- Roof over the rear of a generator set's canopy. It stands outdoors at -15 to 40 °C and keeps out rain to IP23.
- Datum: rear end, centre line, top of the walls. It covers 0 to 1,660 mm in length and 750 mm to each side. The space ahead of 1,660 mm belongs to the lifting gear.
- It rests on wall flanges 44 mm wide along the sides and on lips 25 mm wide at both ends.
- The side flanges have 9 mm holes at 120, 640, 880 and 1,540 mm, 723 mm from the centre line.
- A sealing tape, 18 mm wide and 2.5 mm thick, runs round 1 mm inside the edge. It should be squeezed to 1.5 mm.
- Underneath hang two foam slabs, 50 mm thick and 1,390 mm wide, which end 35 mm from the roof's ends. A stiffening bow crosses between them at 830 mm.
- Yearly need: 150.

Rain must find no screw hole from above, so the roof is a tray that is screwed on from below. It is cut from 2 mm sheet and folded down 38.5 mm on all four sides, then inward again. The deep edges stiffen the 1,660 mm sides.

The side lips are 44 mm wide and carry eight M8 rivet nuts in 11 mm holes. The nuts' heads are 1.5 mm high and stand on the wall flanges, so they set the tape's squeeze however hard the screws are tightened. The heads begin 19.5 mm from the edge and the tape ends at 19 mm, which keeps every screw on the dry side.

The side lips leave 1,412 mm between them for the 1,390 mm foam. The end lips are 25 mm wide and stop 10 mm short of it. They reach 704 mm to each side of the centre line, and the side lips begin at 706 mm. End lips that stopped at 662 mm would leave 44 mm of tape at each corner with only the edge of the sheet above it, and it wouldn't be squeezed to 1.5 mm there. The 2 mm that remain between the lips are shut off from the rain by a weld at the roof's edge.

Ears on the end folds close each corner to a gap of 0.5 mm without a weld, except at a 6 mm bend relief at the top and another at the bottom. Left open, the top one would let rain through a hole of 4 x 4 mm straight down into the tray. Between each end lip and the ear beside it, which begins at 706 mm, the folds also leave a slit 2 mm wide and 6 mm high, just above the tape. All eight reliefs and all four slits are therefore welded shut, with a copper bar held behind them to back the weld, and ground flush before coating. The corners are then to be tested for rain. The program draws the reliefs and slits open, as they are cut. Because the lips turn in under the skin, the brake needs a gooseneck punch. Powder coating follows once the bow is welded in.

CAD program (CadQuery, mm):

```python
"""Rear roof."""

import cadquery as cq

WIDTH = 1500
HALF = WIDTH / 2
ROOF_H = 40
NUT_HOLE = {6: 9, 8: 11}  # holes for rivet nuts
SHEET = 2
FLANGE = 44
BOLT_LINE = 27
LIP = 25
REAR_W = 760
DOOR_W = 900
POST_W = 250
POST_X = REAR_W + DOOR_W + POST_W / 2
BOLT_Y = HALF - BOLT_LINE
ROOF_BOLT_X = (120, 640, 880, 1540, 2030, 2690, 3060, 3430, 4200)
REAR_ROOF_X = (0, POST_X - POST_W / 2)
ROOF_BEND, ROOF_RELIEF, CORNER_GAP = 3, 6, 0.5
ROOF_SEAT = 1.5
END_INSIDE = HALF - FLANGE - SHEET  # the end lips stop just short of the side lips, to press the tape into the corners


def both(half, middle=0):
    return (middle - half, middle + half)


def within(values, start, size):
    """Those of the values that fall on a piece, measured from its start."""
    return [v - start for v in values if start < v < start + size]


def block(x, y, z):
    size = [abs(b - a) for a, b in (x, y, z)]
    return cq.Workplane("XY").box(*size, centered=False).translate((min(x), min(y), min(z)))


def roof_tray(span):
    """A tray with its sides and ends folded down and under.

    The reliefs and slits at its corners are drawn as cut; they are welded shut and ground flush before coating.
    """
    length, edge = span[1] - span[0], (ROOF_SEAT, ROOF_H - ROOF_RELIEF)
    outer_bend = ROOF_BEND + SHEET
    inside_x = (SHEET, length - SHEET)
    seat_top, top_inside = ROOF_SEAT + SHEET, ROOF_H - SHEET

    # top and sides, with the flanges under the sides
    side_x = (ROOF_RELIEF, length - ROOF_RELIEF)
    tray = (
        block(side_x, both(HALF), (ROOF_SEAT, ROOF_H))
        .edges("|X")
        .fillet(outer_bend)
        .cut(block(side_x, both(HALF - SHEET), (seat_top, top_inside)).edges("|X").fillet(ROOF_BEND))
        .cut(block(side_x, both(HALF - FLANGE), (ROOF_SEAT, seat_top)))
    )

    # ends folded down
    end_y, end_low = both(HALF - ROOF_RELIEF), ROOF_SEAT + ROOF_RELIEF
    ends = (
        block((0, length), end_y, (end_low, ROOF_H))
        .edges("|Y and >Z")
        .fillet(outer_bend)
        .cut(block(inside_x, end_y, (end_low, top_inside)).edges("|Y and >Z").fillet(ROOF_BEND))
    )

    # lips under the ends
    lip_y = both(END_INSIDE)
    lips = (
        block((0, length), lip_y, (ROOF_SEAT, ROOF_H / 2))
        .edges("|Y and <Z")
        .fillet(outer_bend)
        .cut(block(inside_x, lip_y, (seat_top, ROOF_H / 2)).edges("|Y and <Z").fillet(ROOF_BEND))
        .cut(block((LIP, length - LIP), lip_y, (ROOF_SEAT, seat_top)))
    )
    tray = tray.union(ends).union(lips)

    for end, way in ((0, 1), (length, -1)):
        for side in (-1, 1):  # ears that close the corner
            ear_y = (side * (END_INSIDE + SHEET), side * (HALF - SHEET - CORNER_GAP))
            tray = tray.union(block((end, end + way * SHEET), ear_y, edge))
            strip_y = (side * (HALF - SHEET), side * HALF)
            tray = tray.union(block((end, end + way * ROOF_RELIEF), strip_y, (end_low, edge[1])))

    bolts = [(x, y) for x in within(ROOF_BOLT_X, span[0], length) for y in both(BOLT_Y)]
    holes = (
        cq.Workplane("XY", origin=(0, 0, ROOF_SEAT))
        .pushPoints(bolts)
        .circle(NUT_HOLE[8] / 2)
        .extrude(SHEET)
    )
    return tray.cut(holes)


result = roof_tray(REAR_ROOF_X)
```
